This part is what a child's thumb rests on when steering with a remote; each remote has two, so 200,000 a year.

Take the stick's pivot as zero. The bought stick unit has a round lever, 3 mm across. From 6 to 13 mm above the pivot it has two flats, 2 mm apart. It tilts 23 deg to every side and also presses down on a switch.

The remote's panel has a hole centred over the pivot. It is 22 mm wide between 5.2 and 5.9 mm above the pivot and flares outward above that, up to the panel's surface at 7 mm. The cap should hide the works below and never touch the panel. The stick unit's housing reaches up to 2.6 mm and out to 8.5 mm.

It goes on by hand before the panel is fitted. Thumbs may be damp, so it must not be slippery.

A skirt that tilts inside a fixed hole keeps an even gap only if it is part of a ball round the pivot. So the skirt is a shell of 11.6 mm outer radius. It clears the hole's edge by about 0.6 mm at every tilt. It covers the gap up to some 15 deg; at the full 23 deg a slit of about 1.3 mm opens on the raised side, which I accept.

Above it, a 6 mm neck carries an 18.5 mm thumb plate, 17 mm over the pivot. The plate is dished by 0.8 mm and has eight small raised bars for grip.

The bore copies the lever's two flats, 0.04 mm tight, so the cap presses on by hand and can't turn. It ends 0.2 mm above the lever, so the cap seats on the lever's shoulder.

It is moulded in ABS. Plate and skirt both overhang the neck, so two slides form the space between them.

CAD program (build123d, mm):

```python
"""Stick cap. Thumb plate, neck and skirt, round the stick's pivot."""

import math
from build123d import *

DRAFT = 1.0
SIDES = (-1, 1)
THUMB_D, THUMB_Z, SKIRT_R, LEVER_D, LEVER_TOP = 18.5, 17, 11.6, 3, 13  # heights from the pivot


def polar(radius, degrees, centre=(0, 0)):
    return (centre[0] + radius * math.cos(math.radians(degrees)), centre[1] + radius * math.sin(math.radians(degrees)))


def flat(points, corner=0):
    """A face from its corners, rounded if asked."""
    face = Face(Wire.make_polygon([Vector(*p) for p in points]))
    return face.fillet_2d(corner, face.vertices()) if corner else face


def oblong(x0, x1, y0, y1, corner=0):
    return flat([(x0, y0), (x1, y0), (x1, y1), (x0, y1)], corner)


def stadium(x, y, length, width, angle=0):
    with BuildSketch() as sketch:
        with Locations((x, y)):
            SlotOverall(length, width, rotation=angle)
    return sketch.face()


def drawn(face, root, tip, draft=DRAFT):
    """The face at height root, extruded up or down to tip and narrowing by the draft."""
    if not draft:
        return Solid.extrude(Pos(0, 0, root) * face, (0, 0, tip - root))
    solid = Solid.extrude_taper(face if face.normal_at().Z > 0 else -face, (0, 0, abs(tip - root)), draft)
    return Pos(0, 0, root) * (solid if solid.center().Z * (tip - root) > 0 else solid.mirror(Plane.XY))


def lever_section(play=0.0):
    """The stick's lever, with two flats."""
    return (Face(Wire.make_circle((LEVER_D + play) / 2)) & oblong(-2, 2, -1 - play / 2, 1 + play / 2)).face()


rim, inner = THUMB_D / 2, SKIRT_R - 1.2
with BuildPart() as cap:
    with BuildSketch(Plane.XZ):
        with BuildLine():
            ThreePointArc((0, THUMB_Z - 0.8), (rim / 2, THUMB_Z - 0.55), (rim - 1.2, THUMB_Z))
            ThreePointArc((rim - 1.2, THUMB_Z), polar(1.2, 45, (rim - 1.2, THUMB_Z - 1.2)), (rim, THUMB_Z - 1.2))
            Polyline((rim, THUMB_Z - 1.2), (rim - 0.6, THUMB_Z - 2.2), (3, THUMB_Z - 2.8), polar(SKIRT_R, 75.5))
            CenterArc((0, 0), SKIRT_R, 10, 65.5)
            Line(polar(SKIRT_R, 10), polar(inner, 11))
            CenterArc((0, 0), inner, 11, 64)
            Polyline(polar(inner, 75), (2.6, 6), (0, 6), (0, THUMB_Z - 0.8))
        make_face()
    revolve()
    add(drawn(lever_section(-0.04), 6, LEVER_TOP + 0.2, 0), mode=Mode.SUBTRACT)
    grips = [Rot(0, 0, 90 * k + 13 * s) * drawn(stadium(rim - 2.2, 0, 2.6, 0.7, 90), THUMB_Z - 0.6, THUMB_Z + 0.1, 0) for k in range(4) for s in SIDES]
    add(grips)

result = cap.part
```
